The last gear of a steering servo carries the horn outside the case and turns the angle sensor below. Datum: mounting face, on the output axis, z up, in mm.

- Pinion: 9 teeth, module 0.3, 20°, shift +0.4, axis 6.0 away at −x, teeth z 4.3 to 7.5; reduction 31:9.
- Gear below ends at z 4.65.
- Bush: bore 4.7, z 8.4 to 10.4.
- Horn: from z 10.9, 3 long, 40 straight teeth, 4.6 across, M2 screw.
- From below it holds a thrust bush 3.8 × 1.9, then a D-shaped nylon coupling 3.2 across, flat 1.3 from the axis on the −x side at neutral, 1.3 long. The sensor's shaft ends at z 8.1.
- Case stops: two ribs on the −x side, faces at x −0.7, undersides z 7.3, inner ends 3.0 from the axis; travel ±90°.
- Room: 10 across.
- Loads: 0.26 N m, 17 N sideways and 50 N down at the tip.
- Outdoors, wet. 100,000 a year.

Wheel, stop lug, shaft and spline share one torque path and one axis, so I make them in one piece. Metal injection moulding forms the 40 fine spline teeth and the D-shaped pocket without cutting. The horn end stands in the wet, hence 420 stainless, which also hardens.

The tooth force is 0.26 N m / 4.65 mm = 56 N. A 2.4 mm face brings the root to about 230 MPa. The journal is ground to 4.67 mm after hardening, for 0.03 mm of play in the bush. A 5.6 mm hub stops 0.1 mm below the bush and keeps the shaft from being pulled out.

The lug is 1.4 mm wide, so its sides meet the ribs at exactly ±90°. Below, the pocket steps from 3.78 to 3.1 mm: the shoulder backs the thrust bush under the 50 N push. The sensor's shaft has 0.3 mm free over its tip, and a 0.9 mm web remains between that room and the M2 drilling.

The part in CadQuery (millimetres):

```python
"""Output gear. Its z = 0 is the wheel's underside, 4.7 above the mounting face; SEAM_Z to OUTPUT_Z are heights above the case's base."""

from math import acos, cos, pi, radians, sin, sqrt, tan
import cadquery as cq

COVER_H, MIDDLE_H, TOP_H, TOWER_H = 5.3, 10.6, 7, 3.9
FIT = 0.05  # taken off both diameters of the run-out cone at the spline's foot
LEAD_IN = 0.3
PRESSURE_ANGLE, SHIFT, BACKLASH = 20, -0.4, 0.04
MODULE, TEETH, WHEEL_W, ADDENDUM, DEDENDUM = 0.3, 31, 2.4, 1, 1.25
BUSH_PRESS = 0.02
COUPLING_PRESS = 0.1
END_PLAY = 0.1
BREAK = 0.1
TAPER = 0.1
BORE_LEAD = 0.08
LUG_W = 1.4
LUG_H = 1.15
LUG_R = 4.8
SPLINE_D, SPLINE_ROOT_D, SPLINE_TEETH, SPLINE_L, SPLINE_LAND = 4.6, 4.2, 40, 3, 0.4  # horn spline; the land is a share of its pitch
SPLINE_RUN_OUT = 0.2
HORN_SCREW_D, HORN_SCREW_PITCH, HORN_SINK_D = 2, 0.4, 2.6  # M2 horn screw
HORN_THREAD_L, HORN_DRILL_L = 4, 4.6
BUSH_BORE_D = 4.7
BUSH_L = 2
BUSH_LIP = 0.5
JOURNAL_PLAY = 0.03
HUB_D, HUB_H = 5.6, 1.2
THRUST_BUSH_D, THRUST_BUSH_L = 3.8, 1.9
COUPLING_D = 3.2
COUPLING_FLAT = 1.3
POCKET_DEPTH = 3.3
KEY_DEPTH, TIP_GAP, TIP_ROOM_D = 3.4, 0.3, 2.4  # how far the potentiometer's shaft reaches into the output gear, and the room left over it

PITCH_D = MODULE * TEETH
TIP_D = MODULE * (TEETH + 2 * (SHIFT + ADDENDUM))
ROOT_D = MODULE * (TEETH + 2 * (SHIFT - DEDENDUM))

SEAM_Z = COVER_H + MIDDLE_H
DECK_Z = SEAM_Z + TOP_H
BUSH_Z = DECK_Z + TOWER_H - BUSH_LIP - BUSH_L
OUTPUT_Z = BUSH_Z - END_PLAY - HUB_H - WHEEL_W
JOURNAL_D = BUSH_BORE_D - JOURNAL_PLAY
THRUST_SEAT_D = THRUST_BUSH_D - BUSH_PRESS
POCKET_D = COUPLING_D - COUPLING_PRESS
JOURNAL_TOP = DECK_Z + TOWER_H - OUTPUT_Z
SHAFT_L = JOURNAL_TOP + SPLINE_L


def level(z):
    return cq.Workplane("XY", origin=(0, 0, z))


def polar(r, angle):
    return r * cos(angle), r * sin(angle)


def turned(points):
    """A turned piece from the (diameter, z) corners of its half section."""
    section = cq.Workplane("XZ").polyline([(d / 2, z) for d, z in points]).close()
    return section.revolve(360, (0, 0, 0), (0, 1, 0))


def spur():
    """An involute spur gear with a tooth on +X."""
    pressure = radians(PRESSURE_ANGLE)
    base, root, tip = PITCH_D / 2 * cos(pressure), ROOT_D / 2, TIP_D / 2
    thickness = MODULE * (pi / 2 + 2 * SHIFT * tan(pressure)) - BACKLASH
    middle, step = 0.6 * base + 0.4 * tip, 2 * pi / TEETH

    def flank(r, tooth, side):
        roll = acos(min(base / r, 1))
        return polar(r, tooth * step + side * (thickness / PITCH_D + tan(pressure) - pressure - tan(roll) + roll))

    outline = cq.Workplane("XY").moveTo(*flank(root, 0, -1))
    for n in range(TEETH):
        outline = (
            outline.lineTo(*flank(base, n, -1))
            .threePointArc(flank(middle, n, -1), flank(tip, n, -1))
            .threePointArc(polar(tip, n * step), flank(tip, n, 1))
            .threePointArc(flank(middle, n, 1), flank(base, n, 1))
            .lineTo(*flank(root, n, 1))
            .threePointArc(polar(root, (n + 0.5) * step), flank(root, n + 1, -1))
        )
    return outline.close().extrude(WHEEL_W)


def spline_outline():
    step = 2 * pi / SPLINE_TEETH
    tooth = ((SPLINE_ROOT_D, -0.42), (SPLINE_D, -SPLINE_LAND / 2), (SPLINE_D, SPLINE_LAND / 2), (SPLINE_ROOT_D, 0.42))
    return [polar(d / 2, (n + share) * step) for n in range(SPLINE_TEETH) for d, share in tooth]


def keyed_bore(d, flat, z, depth):
    """A D-shaped room from z up, its flat on the -X side, with a lead-in at its mouth."""
    y = sqrt((d / 2) ** 2 - flat**2)
    bore = level(z).moveTo(-flat, -y).threePointArc((d / 2, 0), (-flat, y)).close().extrude(depth)
    top = z + 1.5 * LEAD_IN
    lead = turned([(0, z), (d + 2 * BORE_LEAD, z), (2 * (flat - TAPER), top), (0, top)])
    return bore.union(lead)


def coupling_pocket():
    """From below: the seat of the thrust bush, the coupling's pocket, and room over the tip of the potentiometer's shaft."""
    room = turned([
        (0, 0),
        (THRUST_SEAT_D + 2 * BORE_LEAD, 0),
        (THRUST_SEAT_D, BREAK),
        (THRUST_SEAT_D, THRUST_BUSH_L),
        (TIP_ROOM_D, THRUST_BUSH_L),
        (TIP_ROOM_D, KEY_DEPTH + TIP_GAP),
        (0, KEY_DEPTH + TIP_GAP),
    ])
    key = keyed_bore(POCKET_D, COUPLING_FLAT - COUPLING_PRESS / 2, THRUST_BUSH_L, POCKET_DEPTH - THRUST_BUSH_L)
    return room.union(key)


def output_blank():
    """The output gear before its horn end is bored."""
    hub = level(WHEEL_W).circle(HUB_D / 2).extrude(HUB_H)  # thrust hub
    lug_x = sqrt(LUG_R**2 - (LUG_W / 2) ** 2)
    lug = (  # stop lug
        level(WHEEL_W)
        .moveTo(0, -LUG_W / 2)
        .lineTo(lug_x, -LUG_W / 2)
        .threePointArc((LUG_R, 0), (lug_x, LUG_W / 2))
        .lineTo(0, LUG_W / 2)
        .close()
        .extrude(LUG_H)
    )
    journal = level(0).circle(JOURNAL_D / 2).extrude(JOURNAL_TOP)
    spline = level(JOURNAL_TOP).polyline(spline_outline()).close().extrude(SPLINE_L)  # horn spline
    run_out = turned([  # the spaces run out at the spline's foot
        (0, JOURNAL_TOP),
        (SPLINE_D - FIT, JOURNAL_TOP),
        (SPLINE_ROOT_D - FIT, JOURNAL_TOP + SPLINE_RUN_OUT),
        (0, JOURNAL_TOP + SPLINE_RUN_OUT),
    ])
    return spur().union(hub).union(lug).union(journal).union(spline).union(run_out).cut(coupling_pocket())


tip = turned([(SPLINE_D - 2 * BREAK, SHAFT_L), (SPLINE_D + 2 * BREAK, SHAFT_L - 2 * BREAK), (SPLINE_D + 2 * BREAK, SHAFT_L)])

result = (
    output_blank()
    .cut(tip)
    # M2 for the horn screw
    .faces(">Z")
    .workplane(origin=(0, 0, SHAFT_L))
    .hole(HORN_SCREW_D - HORN_SCREW_PITCH, HORN_DRILL_L)
    .faces(">Z")
    .workplane(origin=(0, 0, SHAFT_L))
    .cskHole(HORN_SCREW_D, HORN_SINK_D, 90, HORN_THREAD_L)
)
```
